- Tall wardrobe door, painted, with the look of a frame and panel. Half hang on the left, half on the right; 8,000 a year.
- Datum: x from the inner face of the upright that carries it, y back from the upright's front edge, z from the floor.
- The front is flush at y 0; hinge flanges bear on its back at y 16.
- Room: x 0 to 391 (the other door's side begins there), top board at z 1,682. Gaps 8 at most; floor clearance at least 50.
- Hinges at z 157, 866 and 1,575: 35 mm cups, 11.5 deep, centred at x 26.5; screws at x 32.5, 24 either side, entering 12.4. Effective pivot x 11.8, y 7.4.
- Knob: 9 mm stem tapped M4, with an M4 x 25 screw and a 1.2 washer behind. A 27 kg child may hang from the door.
- A stop meets its back near the top free corner.

One 16 mm MDF board does for the whole door. Grooves cut into its face imitate the frame, and MDF takes paint in a groove without grain showing. The size is 385 x 1,618, which leaves 3 at each long edge, 7 above and 57 below.

The hinges are symmetrical about half height. I put the knob hole there too, 36 from the free edge, so one pattern turned end for end serves both hands. The 4.5 hole lets 7.8 of the screw reach the stem's thread.

The cup bores are 12.5 deep and leave 3.5. The V-grooves, 2.5 wide and 1.25 deep, run 60 from the edges, almost 18 clear of those thin floors. All face edges are eased to 1.5 radius: paint holds there, and the front corner swings past the upright with 0.9 to spare. A child at the free edge pulls the top cup with (265 x 376 + 74 x 184) / 1,418 = 80 N, the door's own 74 N included; still to be tested. The board is routed on both faces and sprayed.

CAD program (CadQuery, mm):

```python
"""Door, lying face down: x along its height from the middle, y from the hinged edge, its back on z = 0."""

import cadquery as cq

WIDTH = 850
HEIGHT = 1700
BOARD = 16
TOP_T = 18  # beech-faced plywood
OVERHANG_END = 18
EASE = 1.5  # radius on the edges that a hand meets
HALF = WIDTH / 2 - OVERHANG_END - BOARD  # half the inside width
SIDE_TOP = HEIGHT - TOP_T
GAP_SIDE, GAP_MIDDLE, GAP_TOP, GAP_FLOOR = 3, 6, 7, 57
DOOR_W, DOOR_H = HALF - GAP_SIDE - GAP_MIDDLE / 2, SIDE_TOP - GAP_TOP - GAP_FLOOR
FRAME, VEE_W = 60, 2.5  # 90 degree grooves that outline stiles and rails
HINGE_PITCH = DOOR_H / 2 - 100
KNOB_IN = 36
M4_CLEAR = 4.5
CUP_D = 35
CUP_DEPTH = 11.5
CUP_SCREWS = 48
CUP_OFFSET = 6
CUP_Z = 26.5
PILOT = (2.5, 13)
CUP_BORE = (CUP_D, CUP_DEPTH + 1)
HANDS = (-1, 1)  # the two ways along the door's height
HINGE_XS = [-HINGE_PITCH, 0, HINGE_PITCH]
DOOR_HOLES = [
    ("hinge cups", CUP_BORE, [(x, CUP_Z - GAP_SIDE) for x in HINGE_XS]),
    ("pilots for the cups", PILOT, [(x + k * CUP_SCREWS / 2, CUP_Z + CUP_OFFSET - GAP_SIDE) for x in HINGE_XS for k in HANDS]),
    ("hole for the knob", (M4_CLEAR, BOARD + 0.5), [(0, DOOR_W - KNOB_IN)])]
VEE_X, VEE_YS = DOOR_H / 2 - FRAME, [FRAME, DOOR_W - FRAME]

door = (
    cq.Workplane("XY", origin=(0, 0, -BOARD))
    .box(DOOR_H, DOOR_W, BOARD, centered=(True, False, False))
    .faces("|Z")
    .edges()
    .fillet(EASE)
)

# stile grooves, the full height
stile_grooves = (
    cq.Workplane("YZ")
    .pushPoints([(y, -BOARD) for y in VEE_YS])
    .polygon(4, VEE_W)
    .extrude(DOOR_H / 2, both=True)
)

# rail grooves, between them
rail_grooves = (
    cq.Workplane("XZ", origin=(0, FRAME, 0))
    .pushPoints([(k * VEE_X, -BOARD) for k in HANDS])
    .polygon(4, VEE_W)
    .extrude(VEE_YS[0] - VEE_YS[1])
)

door = door.cut(stile_grooves).cut(rail_grooves)

for _, (d, depth), places in DOOR_HOLES:
    door = door.copyWorkplane(cq.Workplane("XY")).pushPoints(places).hole(d, depth)

result = door
```
